This cover closes the back of a powered prosthetic leg. Measure x forwards from the pylon's axis and z up from the sole.

- Front cover: meets at x = -11.5 above z = 131, about 84 wide, top at 201.5; below, the seam steps forwards to x = 3, with the hem at about 109. M2 screws come from the front at y = ±37, z = 195 and 151, and from behind at y = ±34.3, z = 124.
- Inside: a circuit board at x = -24, its plugs and cables back to x = -34; a pylon end 37 across, and a 30 mm tube above it. Below, the ankle drive reaches back to x = -34, under a plate whose top is at z = 133.5; the foot's side flanges swing beside it, 62 over their faces and up to z = 121.
- A set screw's end faces backwards at x = -17.8, z = 145.4, tilted 14° down. A key must reach it with the cover on.
- Two battery latches spring outwards and need stops at y = ±38.5, z = 137 to 147. Their buttons come out through the cover's sides: radius 6 about x = -13.3, z = 137, cut flat at the seam.

Stay within 50 behind the axis. Light rain and knocks; 100 a year.

At 100 a year a mould for this shape, with inward bosses and an enclosed key passage, would cost more than it saves. I print it in PA12 powder, upright, with 1.5 mm walls.

The outline continues the front cover's and reaches 40.6 behind the axis, which leaves room for the cables. A channel 16 wide runs down the back to x = -28, between the plugs. From its floor a 5.5 mm passage, tilted like the set screw, guides the key. The passage's top climbs to z = 147.6 at the collar, so the block round it ends at z = 149.1, for a 1.5 mm roof; one that ended at z = 146 would leave a slot up to 4.9 wide where rain can splash in to the cables. A collar behind the pylon's end keeps cables away from it, and a tongue at the top closes the ring round the tube. It stands 1.3 off the tube, and through an open gap rain running down the tube would get in to the board, so I close it with a strip of closed-cell foam, 2 thick and 4 wide. The strip is stuck round the tube before the covers go on, its ends butted in front and its top edge level with the cover's, and the tongue squeezes it by at least a third.

The four upper bosses take heat-set M2 inserts, since nylon threads wear when a cover is opened often. The two lower screws go in from behind through deep wells. Pads at y = ±38.5 stop the latches. A 0.3 mm gap at the seam allows for the powder's tolerance.

CAD program (CadQuery, mm):

```python
"""Rear cover."""

import math
import cadquery as cq

ANKLE_Z = 100.5
CLEAR = {1.6: 1.8, 2: 2.4, 2.5: 2.9, 3: 3.4, 4: 4.5, 5: 5.5, 6: 6.6}
PLATFORM = 27
PYRAMID_NECK = 12.5
PYRAMID_ANGLE = 14
LOWER_NECK_Z = 140.5
PLATE_T = 6
SET_SCREW_UP, SET_SCREW_LEN = 7.3, 10  # length at the pylon's lower end
HEM_PLAN = [(40.8, 0), (39.7, 6), (37, 12), (31.7, 22), (26.5, 29.5), (18, 34), (5, 35), (-8, 35), (-22, 34.2), (-31, 28.8), (-37.2, 18.5), (-39.3, 9), (-39.7, 0)]
DECK_PLAN = [(43.3, 0), (42, 6.5), (38.8, 13), (32.3, 24), (26, 32.7), (17, 38.7), (5, 41.6), (-8, 42.8), (-22, 39.2), (-32, 30.3), (-38.3, 19), (-40.2, 9), (-40.6, 0)]
HEM = [(-45, 100), (-33, 103.5), (-22, 107.3), (-2, 109.5), (14, 108.7), (23, 104.3), (31, 100), (37, 103), (45, 116)]
SKIRT_Z = 97
WAIST_Z = 107
DECK_Z = 136
TOP_Z = 201.5
WALL, TOP_WALL, DECK_T, TOP_ROUND, FACE_X, FACE_ROOT = 1.5, 1.6, 2.5, 3.5, -8, 3
SLEEVE_Z = 155
SLEEVE_BORE_R = 16
NICHE_R = 18.8
COLLAR_HALF = 10.5  # passes between the leads as the rear cover goes on
NOTCH_X, NOTCH_HALF, NOTCH_ROUND, KEY_WAY_D = -28, 8, 4, 5.5
SEAM = [(4, 90), (3, 118), (-11.5, 131), (-11.5, 210)]
GAP, EDGE_ROUND = 0.3, 1
FACE_SCREWS, SKIRT_SCREW, SKIRT_JOIN_X = [(37, 195), (37, 151.2)], (34.3, 124), -5
BOSS_R, INSERT_D, INSERT_LEN, COVER_SINK_D, COVER_GRIP = 3, 3, 4, 4.4, 1.5
EYE_Z0 = 138
EYE_Z1 = 146.5
BUTTON_X, BUTTON_Z, BUTTON_R = -13.3, 137, 6
LATCH_X0 = -18.2
LATCH_Z1 = 146.5
LATCH_STOP = 38.5
PLATE_Z = ANKLE_Z + PLATFORM
SEAM_X = SEAM[-1][0]
LATCH_Z = (EYE_Z0 + EYE_Z1) / 2


def block(xs, ys, zs):
    return (
        cq.Workplane("XY")
        .box(abs(xs[1] - xs[0]), abs(ys[1] - ys[0]), abs(zs[1] - zs[0]))
        .translate((sum(xs) / 2, sum(ys) / 2, sum(zs) / 2))
    )


def plan(half, z=0, inset=0, like=None):
    """A closed, symmetric outline through the points of one half, drawn in by inset."""
    ring = [cq.Vector(x, y, z) for x, y in [*half, *[(x, -y) for x, y in half[-2:0:-1]]]]
    inward = [
        cq.Vector(0, 0, 1).cross((p - a).normalized() + (b - p).normalized()).normalized()
        for a, p, b in zip([ring[-1], *ring], ring, [*ring[1:], ring[0]])
    ]
    guide = like or half  # sections of one loft share their spacing
    steps = [math.dist(a, b) for a, b in zip(guide, guide[1:])]
    parameters = [0.0]
    for step in steps + steps[::-1]:
        parameters.append(parameters[-1] + step)
    points = [p + n * inset for p, n in zip(ring, inward)]
    return cq.Wire.assembleEdges([cq.Edge.makeSpline(points, periodic=True, parameters=parameters)])


def mixed(a, b, share):
    return [(p[0] + (q[0] - p[0]) * share, p[1] + (q[1] - p[1]) * share) for p, q in zip(a, b)]


def both_sides(spots):
    return [(side * y, z) for side in (-1, 1) for y, z in spots]


def column(wall):
    """Skirt and column as one body, drawn in by wall."""
    low, top = SKIRT_Z - wall, TOP_Z - (TOP_WALL if wall else 0)
    heights = [low + (top - low) * k / 17 for k in range(18)]
    shares = [min(max((z - WAIST_Z) / (DECK_Z - 2 - WAIST_Z), 0), 1) for z in heights]
    sections = [plan(mixed(HEM_PLAN, DECK_PLAN, s * s * (3 - 2 * s)), z, wall, DECK_PLAN) for z, s in zip(heights, shares)]
    return cq.Workplane(obj=cq.Solid.makeLoft(sections)).faces(">Z").edges().fillet(TOP_ROUND - wall)


def battery_bay(wall):
    """What the battery takes out of the column: all in front of the face and above the deck."""
    x, z = FACE_X - (2 if wall else 0), DECK_Z - (DECK_T if wall else 0)
    bay = block((x, x + 80), (-60, 60), (z, z + 90))
    if not wall:
        bay = bay.edges("|Y").edges("<X and <Z").fillet(FACE_ROOT)
    return bay


def key_notch(wall):
    """The channel down the back, through which a key reaches the lower rear set screw."""
    half, back = NOTCH_HALF + wall, DECK_PLAN[-1][0] - 0.1
    return (
        cq.Workplane("XY", origin=(0, 0, DECK_Z - wall))
        .polyline([
            (NOTCH_X + wall, -half), (NOTCH_X + wall, half), (back, half), (back, 2 * half),
            (back - 5, 2 * half), (back - 5, -2 * half), (back, -2 * half), (back, -half),
        ])
        .close()
        .extrude(TOP_Z)
        .edges("|Z and >X")
        .fillet(2 + wall)
        .edges("|Z")
        .filter(lambda e: abs(e.Center().x - back) < 0.1 and abs(e.Center().y) < half + 1)
        .fillet(NOTCH_ROUND - wall)
    )


def button(side, gap):
    end = SEAM_X - GAP + 2 * gap
    r = BUTTON_R + gap
    return (
        cq.Workplane("XZ", origin=(0, side * LATCH_STOP, 0))
        .moveTo(end, BUTTON_Z + r)
        .lineTo(BUTTON_X, BUTTON_Z + r)
        .threePointArc((BUTTON_X - r, BUTTON_Z), (BUTTON_X, BUTTON_Z - r))
        .lineTo(end, BUTTON_Z - r)
        .close()
        .extrude(-side * 10)
    )


def ahead_of_seam(gap):
    return (
        cq.Workplane("XZ")
        .polyline([*[(x - gap, z) for x, z in SEAM[::-1]], (60, SEAM[0][1]), (60, SEAM[-1][1])])
        .close()
        .extrude(60, both=True)
    )


def on_rim(edge):
    box = edge.BoundingBox()
    if box.xmin <= FACE_X - 0.1 or box.zmin <= DECK_Z - 0.1:
        return False
    return edge.geomType() != "LINE" or edge.Center().z > TOP_Z - 0.1


def cover_skin():
    return column(0).cut(battery_bay(0)).cut(key_notch(0)).edges().filter(on_rim).fillet(EDGE_ROUND)


def cover_shell():
    room = column(WALL).cut(battery_bay(WALL)).cut(key_notch(WALL))
    below_hem = (
        cq.Workplane("XZ")
        .moveTo(*HEM[0])
        .spline(HEM[1:], includeCurrent=True)
        .lineTo(HEM[-1][0], SKIRT_Z - 5)
        .lineTo(HEM[0][0], SKIRT_Z - 5)
        .close()
        .extrude(60, both=True)
    )
    return cover_skin().cut(room).cut(below_hem)


def along_x(x, spots, r, length):
    """Round bars on both sides, from x; a negative length goes to the heel."""
    return cq.Workplane("YZ", origin=(x, 0, 0)).pushPoints(both_sides(spots)).circle(r).extrude(length)


def key_way():
    """The key's path to the lower rear set screw, which stands square on a sloping face of the stud."""
    lean = math.radians(PYRAMID_ANGLE)
    out = cq.Vector(-math.cos(lean), 0, -math.sin(lean))
    tip = cq.Vector(-(PYRAMID_NECK / 2 + SET_SCREW_UP * math.tan(lean)), 0, LOWER_NECK_Z + SET_SCREW_UP)
    place = cq.Plane(origin=tip + out * SET_SCREW_LEN, xDir=(0, 1, 0), normal=out)
    return cq.Workplane(place).circle(KEY_WAY_D / 2).extrude(40)


back, low = SEAM_X - GAP, PLATE_Z + PLATE_T + 2 * GAP

fittings = along_x(SEAM_X, FACE_SCREWS, BOSS_R, -14)
fittings = fittings.union(along_x(SKIRT_JOIN_X - 2, [SKIRT_SCREW], BOSS_R + 0.4, -25))
for side in (-1, 1):  # pads that stop the latches
    pad = (
        block((LATCH_X0 - 2, back), (side * LATCH_STOP, side * 45), (BUTTON_Z, LATCH_Z1 + 0.5))
        .edges("|Z")
        .edges(cq.selectors.NearestToPointSelector((back, side * LATCH_STOP, LATCH_Z)))
        .chamfer(2 * GAP)
    )
    fittings = fittings.union(pad)
fittings = fittings.intersect(column(WALL / 2))

cover = (
    cover_shell()
    .cut(ahead_of_seam(GAP))
    .union(fittings)
    .union(along_x(SKIRT_JOIN_X, [SKIRT_SCREW], BOSS_R, -3))
    # tongue that closes the ring round the tube, against a foam strip
    .union(block((back - 1, -6), (GAP - SLEEVE_BORE_R, SLEEVE_BORE_R - GAP), (TOP_Z - TOP_WALL, TOP_Z)))
    # collar behind the pylon's lower end
    .union(block((-NICHE_R - WALL, back), (-COLLAR_HALF, COLLAR_HALF), (low, SLEEVE_Z + 1.4)))
    # roofs the key's passage up to the collar
    .union(block((NOTCH_X + 1, -NICHE_R - 1), (-KEY_WAY_D / 2 - WALL, KEY_WAY_D / 2 + WALL), (low, DECK_Z + 13.1)))
    .cut(cq.Workplane("XY", origin=(0, 0, TOP_Z)).circle(SLEEVE_BORE_R + GAP).extrude(SLEEVE_Z - TOP_Z))
    .cut(cq.Workplane("XY", origin=(0, 0, SLEEVE_Z)).circle(NICHE_R + GAP).extrude(low - SLEEVE_Z))
    .cut(key_way())
)
for side in (-1, 1):
    cover = cover.cut(button(side, GAP))
sink_x = SKIRT_JOIN_X - COVER_GRIP - 2
cover = (
    cover.cut(along_x(SEAM_X, FACE_SCREWS, INSERT_D / 2, -(INSERT_LEN + 1.5)))
    .cut(along_x(sink_x, [SKIRT_SCREW], COVER_SINK_D / 2, -30))
    .cut(along_x(sink_x, [SKIRT_SCREW], CLEAR[2] / 2, COVER_GRIP + 2))
)

result = cover
```
